A leg exoskeleton pushes the wearer's thigh forward and back through a stiff shell on the outer side of the leg, 225 mm below the hip. The hip drive gives 60 N m, and 180 for moments, so the shell passes 270 N and at times 800 N. It sits on two saddles of 81.5 mm radius, each 11 mm wide and centred 31.5 mm above and below mid-height. Each saddle has M4 threads pointing at the thigh's centre, at 62° and 90° round from the back, and bears the shell from 56° to 96°. A 50 mm strap runs over the outside at mid-height and closes round the leg. Thighs are up to 145 mm across, with 5 mm of foam stuck inside the shell. Sweat and daily wear; 40 a year.

The front part hangs free from the saddles. The foam presses square to the shell. If the push is centred 30° short of its front end, it stands 32° off the fore-and-aft line, so 270 N forward or back takes 318 N from the foam. This acts about 63 mm off the saddle's edge: 20 N m on a section 82 × 3 mm, or 163 MPa. At 800 N that is 59 N m and about 480 MPa. A soft bending alloy such as 5052 would yield there, so I use 7075-T6, which yields near 500 MPa. That alone is a thin margin, but the closed strap holds the 500 N that then press sideways, half of them at the shell's front end, 73 mm off the saddle's edge: this takes off 18 N m and leaves about 335 MPa. Rolling 3 mm sheet to a 78.5 mm inner radius strains its skin by only 1.9 %, which this alloy stands.

The blank is cut by laser and rolled to 176°, half round the leg, so that the thigh goes in from the side. Two windows, 42 mm high, save weight where the bending has faded, and the strap covers them. All corners have a 10 mm radius against skin and clothing. The four M4 holes are drilled and countersunk from inside after rolling, so that they point true and no head presses through the foam.

The part in CadQuery (millimetres):

```python
"""Cuff shell. x points back, y along the thigh and z outward; the thigh's centre is at x = -20, z = -97.3, and mid-height at y = 0."""

import math
import cadquery as cq

TUBE_H = 24
TUBE_WALL = 2.5
TUBE_Z = (-TUBE_WALL, TUBE_H - TUBE_WALL)
CUFF_X = -20
CUFF_R = 78.5
CUFF_T = 3
CUFF_H = 82
CUFF_WRAP = 88
CUFF_CORNER, CUFF_WINDOW, CUFF_WINDOW_H = 10, (56, 81), 42  # the windows lie under the strap
MOUNT_T = 11
MOUNT_Z = TUBE_Z[0] - 0.6
SADDLE_Y = (26, 37)
SADDLE_SCREWS = (62, 90)
WEBBING_T = 1.5
CUFF_Z = MOUNT_Z - MOUNT_T - 0.2 - WEBBING_T - CUFF_T - CUFF_R
THREAD = {2.5: (0.45, 2.9), 3: (0.5, 3.4), 4: (0.7, 4.5), 5: (0.8, 5.5), 6: (1, 6.6), 8: (1.25, 9)}
SUNK_HEAD, SUNK = {4: (8.96, 2.48, 2.5)}, 0.1
AFT = (1, 0, 0)
LEFT = (0, -1, 0)


def sin(degrees):
    return math.sin(math.radians(degrees))


def cos(degrees):
    return math.cos(math.radians(degrees))


THIGH_PLANE = cq.Plane((CUFF_X, 0, CUFF_Z), AFT, LEFT)


def from_thigh(angle):
    return cq.Vector(cos(angle), 0, sin(angle))


def round_thigh(radii, start, end, height):
    """A band round the thigh, between two angles from the front-to-back line."""
    inner, outer = radii
    middle = (start + end) / 2
    return (
        cq.Workplane(THIGH_PLANE)
        .moveTo(inner * cos(start), inner * sin(start))
        .lineTo(outer * cos(start), outer * sin(start))
        .threePointArc((outer * cos(middle), outer * sin(middle)), (outer * cos(end), outer * sin(end)))
        .lineTo(inner * cos(end), inner * sin(end))
        .threePointArc((inner * cos(middle), inner * sin(middle)), (inner * cos(start), inner * sin(start)))
        .close()
        .extrude(height / 2, both=True)
    )


def countersunk(body, m, depth, angle, radius):
    """Clearance holes for ISO 10642 heads, which lie just under the face."""
    clear, mouth_d = THREAD[m][1], SUNK_HEAD[m][0] + 2 * SUNK
    way = from_thigh(angle)
    mouth = cq.Plane(THIGH_PLANE.origin + way * (radius - 0.3), (0, 1, 0), way * -1)
    return (
        body.copyWorkplane(cq.Workplane(mouth))
        .pushPoints([(side * sum(SADDLE_Y) / 2, 0) for side in (-1, 1)])
        .cskHole(clear, mouth_d + 2 * 0.3, 90, depth + 0.3)
    )


shell = round_thigh((CUFF_R, CUFF_R + CUFF_T), 90 - CUFF_WRAP, 90 + CUFF_WRAP, CUFF_H)
for way in (-1, 1):
    start, end = sorted(90 + way * angle for angle in CUFF_WINDOW)
    shell = shell.cut(round_thigh((CUFF_R - 1, CUFF_R + CUFF_T + 1), start, end, CUFF_WINDOW_H))
shell = (
    shell.edges()
    .filter(lambda e: e.geomType() == "LINE" and e.Length() < CUFF_T + 1)
    .fillet(CUFF_CORNER)
)
for angle in SADDLE_SCREWS:
    shell = countersunk(shell, 4, CUFF_T + 1, angle, CUFF_R)

result = shell
```
